A worm reducer hangs on the back of an indexer, round its camshaft. This part joins the reducer to the bearing cartridge on the housing. Positions are in mm from the reducer's face, toward the housing negative; "up", "left" and "right" count from the shaft axis, seen from the reducer.

- Cartridge: rim 137.9 across, outer face at -19, six M8 threads on a 90 circle, the first 30° from the horizontal.
- Housing wall at -31.5, the floor of a round pocket 172 across and up to 5 deep.
- Reducer: pilot 71.9 x 3; rim 175 across. Three M8 screws: two on the left at radius 78, 7° below and 28° above the horizontal, and one 66.5 to the right and 38 up.
- The hollow reducer hub, 45 across, reaches to -4; the 31.75 shaft passes through.
- Machine base 70 below the axis: do not touch it.
- Torque 138 N m; drive about 17 kg. 300 a year.

Both neighbours centre on round pilots, so this is a turned ring in 6061-T6, from bar. Aluminium keeps the overhung weight down.

The front has a 138 mm recess, 11.5 mm deep, that drops over the cartridge and seats on its face. The rear has a 72 mm pilot recess. I make that 5 mm deep, not 3, so the hub's end clears its floor by 1 mm. The bore through the web is 44 mm.

Six M8 heads sit in counterbores 9 mm deep, 1 mm below the reducer's face. At 138 N m each carries about 510 N across, well inside what its clamping friction holds. The reducer's own screws enter threads 18 mm deep, out in the thick rim.

Underneath, a flat 68 mm from the axis clears the base by 2 mm. That flat would cut into the 69 mm radius of the recess and leave thin slivers, so the skirt is opened there over 70 mm. A second flat at the top leaves the 3 mm lip whole.

CAD program (CadQuery, mm):

```python
"""Reducer adapter. z = 0 is the face that takes the reducer; the front is recessed over the cartridge.
Seen from the reducer, x points left and y points down."""

import math
import cadquery as cq

WORM_Y = 223  # middle plane of the reducer
SHIM = 0.5  # a pack that is chosen in steps of 0.05 to set a pair of bearings; drawn and cut as one leaf
EDGE = 0.5
PITCH = {2.5: 0.45, 4: 0.7, 5: 0.8, 6: 1, 8: 1.25, 10: 1.5, 12: 1.75}
CLEAR = {4: 4.5, 6: 6.6, 8: 9, 12: 13.5}
COUNTERBORE = {6: 11, 8: 13.5}
BOX_Y = 135.5
LID_D = 138
CARTRIDGE_T = 12
CARTRIDGE_Y = BOX_Y + SHIM
ADAPTER_Y, ADAPTER_D, ADAPTER_FLAT, ADAPTER_LIP = 136.5, 172, 75.5, 3
ADAPTER_BLEND, ADAPTER_BEVEL = 4, 4
ADAPTER_LOW_FLAT, ADAPTER_NOTCH_W = 68, 70  # the lower flat clears the base, lip and all, and the skirt is open there
ADAPTER_SCREW_R, ADAPTER_SCREWS, ADAPTER_SINK, ADAPTER_BORE = 45, 6, 9, 44
TIE_THREAD_L = 18
CASE_PILOT_D, CASE_PILOT_H = 72, 3
CASE_FRONT = -56
RIM_R = 87.5
TIE_R = 78
TIE_ANGLES = (-7, 28)
LEDGE_TIE = (-66.5, 38)


def polar(r, angle):
    return r * math.cos(math.radians(angle)), r * math.sin(math.radians(angle))


def tap(body, places, d, depth):
    """Blind metric threads, drilled three pitches deeper."""
    return body.pushPoints(places).cboreHole(round(d - PITCH[d], 1), d, depth, depth + 3 * PITCH[d])


TIE_PLACES = [(x, -z) for x, z in (*[polar(TIE_R, angle) for angle in TIE_ANGLES], LEDGE_TIE)]

front, seat = ADAPTER_Y - WORM_Y - CASE_FRONT, CARTRIDGE_Y + CARTRIDGE_T - WORM_Y - CASE_FRONT
r, recess, pilot, bore = ADAPTER_D / 2, LID_D / 2, CASE_PILOT_D / 2, ADAPTER_BORE / 2

adapter = (
    cq.Workplane("XZ")
    .polyline([
        (pilot, -EDGE), (pilot + EDGE, 0), (RIM_R - EDGE, 0), (RIM_R, -EDGE),
        (RIM_R, -ADAPTER_LIP), (r, -ADAPTER_LIP), (r, front + ADAPTER_BEVEL), (r - ADAPTER_BEVEL, front),
        (recess + EDGE, front), (recess, front + EDGE), (recess, seat), (bore, seat),
        (bore, -CASE_PILOT_H - 2), (pilot, -CASE_PILOT_H - 2),
    ])
    .close()
    .revolve(360, (0, 0, 0), (0, 1, 0))
)

# flats at top and bottom; the upper one is bevelled, and leaves the lip
upper_flat = (
    cq.Workplane("XY")
    .box(2 * RIM_R, 2 * RIM_R - ADAPTER_FLAT, -2 * front - ADAPTER_LIP, centered=(True, False, False))
    .edges("|X")
    .fillet(ADAPTER_BLEND)
    .translate((0, -2 * RIM_R, 2 * front))
)
bevel = (
    cq.Workplane("YZ", origin=(-RIM_R, -ADAPTER_FLAT, front))
    .polygon(4, 2 * ADAPTER_BEVEL)
    .extrude(2 * RIM_R)
)
lower_flat = (
    cq.Workplane("XY")
    .box(2 * RIM_R, RIM_R, -front, centered=(True, False, False))
    .translate((0, ADAPTER_LOW_FLAT, front))
)
notch = (
    cq.Workplane("XY")
    .box(ADAPTER_NOTCH_W, RIM_R, -front, centered=(True, False, False))
    .translate((0, 0, seat + front))
)
adapter = adapter.cut(upper_flat).cut(bevel).cut(lower_flat).cut(notch)

adapter = (
    adapter.copyWorkplane(cq.Workplane("XY"))
    .polarArray(ADAPTER_SCREW_R, 180 / ADAPTER_SCREWS, 360, ADAPTER_SCREWS)
    .cboreHole(CLEAR[8], COUNTERBORE[8], ADAPTER_SINK, -seat)
)
adapter = tap(adapter, TIE_PLACES, 8, TIE_THREAD_L)

result = adapter
```
